The lower end of an 80 mm air cylinder in a gripper needs a cap that seals 6 bar and stops the piston, 600 a year. Take the cap's outer face, resting on an 82 × 2.5 circlip, as height 0: the 82 mm mouth steps down to the bore at a shoulder 1.5 mm up, an air hole opens in the bore from 6.5 mm up, and the piston lands at height 6 on a ring 18.5 to 30 mm across with 2.9 kN, every cycle. Sealing is by a 76 × 2 O-ring; on the outside a mounting spigot may come within 3 mm, and the cap must be drawn out from that side for service.

The cap works as a plate held at its edge and loaded near its middle. At 6 mm thick, I estimate about 86 MPa at the worst place under 2.9 kN, still to be tested, which 6061-T6 bears; half the thickness would see about four times that. It is turned and anodised.

A flange 1.2 mm thick lies between shoulder and circlip with 0.3 mm of room, so the ring always springs into its groove. The 79.9 mm spigot carries the O-ring in a groove 76.8 mm across, which squeezes the 2 mm cord to 1.6 mm.

To draw the cap, an M5 screw goes into a blind thread, so no air path opens. The thread needs more depth than the plate can spare, so it starts in a 14 mm boss, 2 mm high, still 1 mm clear of the mounting spigot. A 6 mm radius at the boss's root softens the notch where the cap bends.

The model, in FreeCAD:

```python
"""Base cap. Origin: the outer face, which bears on the retaining ring."""

import math
import FreeCAD as App
import Part
from FreeCAD import Vector

HOLE_EDGE = 0.3
DRILL_POINT = 140
BORE = 80
MOUTH_D = 82
CAP_H = 6
CAP_PLAY, FLANGE_PLAY, FLANGE_H = 0.1, 0.3, 1.2
CAP_D, FLANGE_D = BORE - CAP_PLAY, MOUTH_D - FLANGE_PLAY
CAP_GROOVE_D, CAP_GROOVE_W, CAP_GROOVE_Z = 76.8, 2.65, 2.3
CAP_EDGE = 0.3
PULLER_BOSS_D, PULLER_BOSS_H = 14, 2  # stays 1 mm clear of the mounting spigot
PULLER_ROOT_R = 6  # the cap bends here each time the piston lands on it
M5, M5_PITCH, M5_DEPTH, M5_DRILLED = 5, 0.8, 4, 5.5  # blind thread by which the cap is drawn for service


def turned(points):
    """Solid of revolution about Z from a closed profile of (radius, z) points."""
    corners = [Vector(r, 0, z) for r, z in points]
    face = Part.Face(Part.makePolygon(corners + corners[:1]))
    return face.revolve(Vector(0, 0, 0), Vector(0, 0, 1), 360)


def tapped_hole(d, core, depth, drilled, point=DRILL_POINT):
    """What drill, countersink and tap take out, from z = 0 downward."""
    tip = drilled + core / 2 / math.tan(math.radians(point / 2))
    return turned([(0, 0), (0, -tip), (core / 2, -drilled), (core / 2, -depth), (d / 2, -depth), (d / 2, -HOLE_EDGE), (d / 2 + HOLE_EDGE, 0)])


puller_thread = tapped_hole(M5, M5 - M5_PITCH, M5_DEPTH, M5_DRILLED)

cap = turned([
    (0, 0),
    (FLANGE_D / 2 - CAP_EDGE, 0),
    (FLANGE_D / 2, CAP_EDGE),
    (FLANGE_D / 2, FLANGE_H),
    (CAP_D / 2, FLANGE_H),
    (CAP_D / 2, CAP_GROOVE_Z),
    (CAP_GROOVE_D / 2, CAP_GROOVE_Z),
    (CAP_GROOVE_D / 2, CAP_GROOVE_Z + CAP_GROOVE_W),
    (CAP_D / 2, CAP_GROOVE_Z + CAP_GROOVE_W),
    (CAP_D / 2, CAP_H - CAP_EDGE),
    (CAP_D / 2 - CAP_EDGE, CAP_H),
    (0, CAP_H),
])

root_radius = PULLER_BOSS_D / 2 + PULLER_BOSS_H
boss = Part.makeCone(PULLER_BOSS_D / 2, root_radius, PULLER_BOSS_H, Vector(0, 0, -PULLER_BOSS_H))
cap = cap.fuse(boss).removeSplitter()
root = [e for e in cap.Edges
        if isinstance(e.Curve, Part.Circle)
        and abs(e.Curve.Center.z) < 1e-4
        and abs(e.Curve.Radius - root_radius) < 1e-4]
cap = cap.makeFillet(PULLER_ROOT_R, root)

puller_thread.rotate(Vector(0, 0, 0), Vector(1, 0, 0), 180)
puller_thread.translate(Vector(0, 0, -PULLER_BOSS_H))
cap = cap.cut(puller_thread)

result = cap
Part.show(result)
```
